This plate carries the servo that turns a palletizing robot, and lets its toothed belt be tensioned. Take the motor shaft as datum, with the driven pulley 180 mm away along +x. The motor hangs below: 100 mm square, pilot 95 mm, four M8 screws on a 115 mm circle at 45 degrees. Above, the plate is clamped against four pillars of 25 mm diameter by M10 screws from below, at x = −48 and +52, y = ±78. Hardened washers of 28 mm go under the heads.

The motor must be able to move 6 mm either way along x. Two M6 jack screws push it away from the driven pulley, each bearing on the shank of a clamp screw at x = −48. The motor weighs 7 kg, and its peak torque puts about 700 N on the belt. Indoors, dusty. We need 150 a year.

The loads are small, so threads and slots set the thickness. I take 12.7 mm S235 plate, which gives the M8 motor screws more than one and a half diameters of thread. The outline and the four slots are laser-cut. The 95 mm pilot is bored afterwards, because it has to centre the motor.

The slots are 11 mm wide with 12 mm between end centres, which is the 6 mm either way. The 28 mm washers bridge them. The plate measures 146 × 196 mm and leaves 14.5 mm of metal outside the slots at the sides and 9.4 mm at the front.

The jack screws run in from the rear edge at half thickness and come out in the rear slots. There the edge is 13.6 mm from the slot, so an M6 thread has over two diameters. Turning them in presses on the clamp screws and draws the plate back, which tightens the belt.

The model, in FreeCAD:

```python
"""Slew motor plate, drawn upside down about the motor shaft: z = 0 is its underside, where the motor's flange lies, and z points down."""

import math
import FreeCAD as App
import Part
from FreeCAD import Vector

T13 = 12.7
LEAD_IN = 0.8
METRIC = {4: (0.7, 4.5, 8, 7, 3), 5: (0.8, 5.5, 10, 8.5, 4), 6: (1, 6.6, 11, 10, 5), 8: (1.25, 9, 14.5, 13, 6), 10: (1.5, 11, 17.5, 16, 8),
          12: (1.75, 13.5, 20, 18, 10), 16: (2, 17.5, 26, 24, 14), 20: (2.5, 22, 33, 30, 17), 25: (1.5,), 32: (1.5,)}
PILLARS = [(x, y) for x in (-228, -128) for y in (-78, 78)]
BELT_PITCH = 8
MOTOR_TEETH = 22
SLEW_TEETH = 64
SLEW_BELT = 720


def centres(length, teeth):
    """Centre distance of a belt of that length from a motor pulley to one of so many teeth."""
    b = 2 * length - BELT_PITCH * (teeth + MOTOR_TEETH)
    return (b + math.sqrt(b * b - 8 * (BELT_PITCH * (teeth - MOTOR_TEETH) / math.pi) ** 2)) / 8


SLEW_MOTOR = (100, 159, 80, 206, 95, 115, 8, 10, 19, 55, 6)
SLEW_MOTOR_X = -centres(SLEW_BELT, SLEW_TEETH)
SLOT_TRAVEL, SLEW_PLATE = 12, (146, 196)


def toward(point, length, angle):
    return point[0] + length * math.cos(math.radians(angle)), point[1] + length * math.sin(math.radians(angle))


X, Z = Vector(1, 0, 0), Vector(0, 0, 1)


def circle(diameter, count, z=0.0, start=0.0):
    """Places on a bolt circle."""
    return [Vector(*toward((0, 0), diameter / 2, start + 360 * k / count), z) for k in range(count)]


def seat(diameter, depth):
    """A bore with a lead-in."""
    bore = Part.makeCylinder(diameter / 2, depth - LEAD_IN, Vector(0, 0, -depth))
    lead_in = Part.makeCone(diameter / 2, diameter / 2 + LEAD_IN, LEAD_IN, Vector(0, 0, -LEAD_IN))
    return bore.fuse(lead_in)


def motor_screws(motor, z=0.0):
    return circle(motor[5], 4, z, 45)


def motor_seat(motor, thickness):
    """Pilot bore and four threads, from z = 0 down."""
    threads = [Part.makeCylinder(motor[6] / 2, thickness, p) for p in motor_screws(motor, -thickness)]
    return [seat(motor[4], thickness)] + threads


def slots(places, size, thickness):
    """Slots in which a motor plate slides to tension its belt."""
    h, r = SLOT_TRAVEL / 2, METRIC[size][1] / 2
    cutters = []
    for x, y in places:
        a, b = Vector(x - h, y - r, -thickness), Vector(x + h, y - r, -thickness)
        c, d = Vector(x + h, y + r, -thickness), Vector(x - h, y + r, -thickness)
        outline = Part.Wire([
            Part.LineSegment(a, b).toShape(),
            Part.Arc(b, Vector(x + h + r, y, -thickness), c).toShape(),
            Part.LineSegment(c, d).toShape(),
            Part.Arc(d, Vector(x - h - r, y, -thickness), a).toShape(),
        ])
        cutters.append(Part.Face(outline).extrude(Z * thickness))
    return cutters


def jack_thread(start, depth):
    """From a motor plate's edge into a slot, where the jack screw's tip bears on the clamp screw's plain shank."""
    return Part.makeCylinder(6 / 2, depth - SLOT_TRAVEL / 2, start, X)


def make_slew_motor_plate():
    places, rear = [(x - SLEW_MOTOR_X, y) for x, y in PILLARS], -SLEW_PLATE[0] / 2
    plate = Part.makeBox(*SLEW_PLATE, T13, Vector(rear, -SLEW_PLATE[1] / 2, -T13))
    plate = plate.makeFillet(12, [e for e in plate.Edges if abs(e.Length - T13) < 1e-6])
    cutters = motor_seat(SLEW_MOTOR, T13) + slots(places, 10, T13)
    for x, y in places[:2]:
        cutters.append(jack_thread(Vector(rear, y, -T13 / 2), x - rear))
    for cutter in cutters:
        plate = plate.cut(cutter)
    return plate.removeSplitter()


result = make_slew_motor_plate()
Part.show(result)
```
